- Holds the stator and rear bearing of a hollow robot joint motor. Heights from the face towards the gear.
- Bearing plate at 0: Ø107, with a Ø85 spigot 5 mm long.
- Joint casting: face at 4 mm, bore Ø89, 7 mm long, then flared.
- Stator: Ø85, core at 10 to 32 mm, windings to 36. The rotor runs inside with a 0.5 mm gap.
- Rear bearing: Ø37 × 7 from 37 mm, behind it a 0.7 mm spring washer.
- Brake: face at 45.5 mm, centred on Ø45 × 1, held by three M3 studs on Ø74 from 90°, 5.5 mm engaged.
- Passing at the gear end: ten M4 screws on Ø100 from 0°, ten 7.5 mm tool holes on Ø98 from 18°, a 3 mm pin on Ø98 at 116°, and two countersunk M3 on Ø98 at 8° and 188°.
- Motor leads, three Ø2 and one Ø1, leave at the rear, 38 mm out at 270°.
- Clamped by the M4 screws, it passes on 180 N m.
- 1,200 a year.

A 0.5 mm air gap means that stator and bearing must share one axis. So the part is turned from 6061 bar, with the Ø85 stator bore and the Ø37 bearing seat cut in one chucking. Aluminium also leads the stator's heat to the casting.

The Ø107 flange is 4 mm thick and lies between bearing plate and casting. Clamped there, it passes the joint's torque by friction: 10 × 4,000 N × 0.15 × 0.05 m = 300 N m, against 180.

Only 8 mm of the barrel is turned to fit the casting's bore. Behind that it is 0.6 mm smaller in diameter, so it slides in easily; the wall there is about 1.7 mm. The stator is bonded in against a 1 mm step.

The end wall is 8.5 mm thick, enough for M3 threads 6.3 mm deep. A 6 mm hole lets the leads out. The pin's hole is Ø3.2, so the pin only sets the angle and the barrel does the centring.

The model, in OpenSCAD:

```openscad
// Large motor housing. The face towards the gear, from which the brief counts heights, is at z = -17; z runs towards the brake.

$fn = 96;
eps = 0.01;

SLIP = 0.04;
LEAD_IN = 0.5;
EDGE = 0.3;
SEAM_GAP = 2;
WAVE_GAP = 0.7;
PITCH_3 = 0.5;
CLEAR_3 = 3.4;
CLEAR_4 = 4.5;
SUNK_HEAD_3 = 6.72;  // ISO 10642: head
EAR_T = 1.5;
SPIGOT = 1;
CORE_PIN_HOLE = 3.2;  // the pin is tight in the gear's ring alone: the pilots centre plate, motor and housing, and it only clocks them

// A circle of screws: number, pitch circle, angle of the first.
mouth = -74;
web_t = 8;  // housing inside
seam_screws = [10, 98, 18];
way = 7.5;  // seam
flange_t = 9;  // output
gear_d = 107;  // size 25 gear
race_t = 15;
cup_length = 30;
gear_screws = [10, 100, 0];
core_screws = [2, 98, 8];  // hold and clock gear and motor as one cartridge
core_pin = [1, 98, 116];
plate_t = 4;  // rotor shaft and bearings
lip = 2;
front = [40, 52, 7];
rear = [25, 37, 7];
motor_d = 89;  // motor
stator = [85, 53];
stack = 22;
winding = 4;
air = 1;
rear_wall = 9.5;
lead_r = 38;
lead_hole = 6;
brake_t = 12;  // brake and encoders
brake_pilot = 45;
stud = 19;
posts_d = 3;
posts = [3, 74, 90];

// The heights follow from the stack.
seat_z = mouth - SEAM_GAP;
flange_top = seat_z + flange_t;
race_top = flange_top + race_t;
cup_mouth = race_top + cup_length;
gear_back = cup_mouth + 1;
plate_top = gear_back + plate_t;
web_front = plate_top + plate_t;
web_back = web_front + web_t;
front_z = gear_back + lip;
hub_top = front_z + front[2];
stack_z = hub_top + winding + air;
stack_top = stack_z + stack;
rear_z = stack_top + winding + air;
motor_top = rear_z + rear_wall;
brake_z = motor_top - SPIGOT;

// Depth of thread for a screw that goes so far in.
post_thread = stud - brake_t - EAR_T + 1.6 * PITCH_3;

function flat(p) = [p[0], p[1]];
function towards(here, other, length) = here + (other - here) * length / norm(other - here);

// The corners of a half section, [r, z] or [r, z, chamfer], with the chamfers worked in.
function chamfered(points) = let (n = len(points)) [
    for (i = [0 : n - 1])
        let (here = points[i])
        each len(here) == 2
            ? [here]
            : [for (other = [points[(i + n - 1) % n], points[(i + 1) % n]])
                towards(flat(here), flat(other), here[2])]
];

module round_the(circle) {
    for (i = [0 : circle[0] - 1])
        rotate([0, 0, circle[2] + i * 360 / circle[0]])
            translate([circle[1] / 2, 0, 0])
                children();
}

// A hole that goes one way only, into the face at the current place.
module sunk(d, depth) {
    translate([0, 0, -depth])
        cylinder(d = d, h = depth + eps);
}

// A blind thread, with the core hole two pitches deeper.
module tapped(d, pitch, depth) {
    sunk(d, depth);
    sunk(d - pitch, depth + 2 * pitch);
}

// Clearance hole and 90 degree countersink for a flush ISO 10642 screw.
module sunk_head_seat(clear, head, depth) {
    sunk(clear, depth);
    translate([0, 0, -head / 2])
        cylinder(r1 = 0, r2 = head / 2 + eps, h = head / 2 + eps);
}

// What passes a plate between gear and web: ways, gear screws, the cartridge's own screws and its pin.
module cartridge_holes(depth) {
    round_the(seam_screws) sunk(way, depth);
    round_the(gear_screws) sunk(CLEAR_4, depth);
    round_the(core_screws) sunk_head_seat(CLEAR_3, SUNK_HEAD_3, depth);
    round_the(core_pin) sunk(CORE_PIN_HOLE, depth);
}

module motor_housing_outline() {
    barrel = (motor_d - SLIP) / 2;
    bore = stator[0] / 2;
    seat = rear[1] / 2;
    floor_z = rear_z + rear[2] + WAVE_GAP;
    pilot = (brake_pilot - SLIP) / 2;
    polygon(chamfered([
        [bore, plate_top, LEAD_IN],
        [gear_d / 2, plate_top, EDGE],
        [gear_d / 2, web_front, EDGE],
        [barrel, web_front],
        [barrel, web_back],
        [barrel - EDGE, web_back + 1],
        [barrel - EDGE, brake_z, LEAD_IN],
        [pilot, brake_z],
        [pilot, motor_top, EDGE],
        [seat - lip, motor_top],
        [seat - lip, floor_z],
        [seat, floor_z],
        [seat, rear_z, LEAD_IN],
        [bore - 1, rear_z],
        [bore - 1, stack_top],
        [bore, stack_top]
    ]));
}

difference() {
    rotate_extrude($fn = 240) motor_housing_outline();
    translate([0, 0, web_front])
        cartridge_holes(plate_t + eps);
    translate([0, 0, brake_z]) {
        round_the(posts) tapped(posts_d, PITCH_3, post_thread);
        translate([0, -lead_r, 0])
            sunk(lead_hole, brake_z - rear_z + eps);
    }
}
```
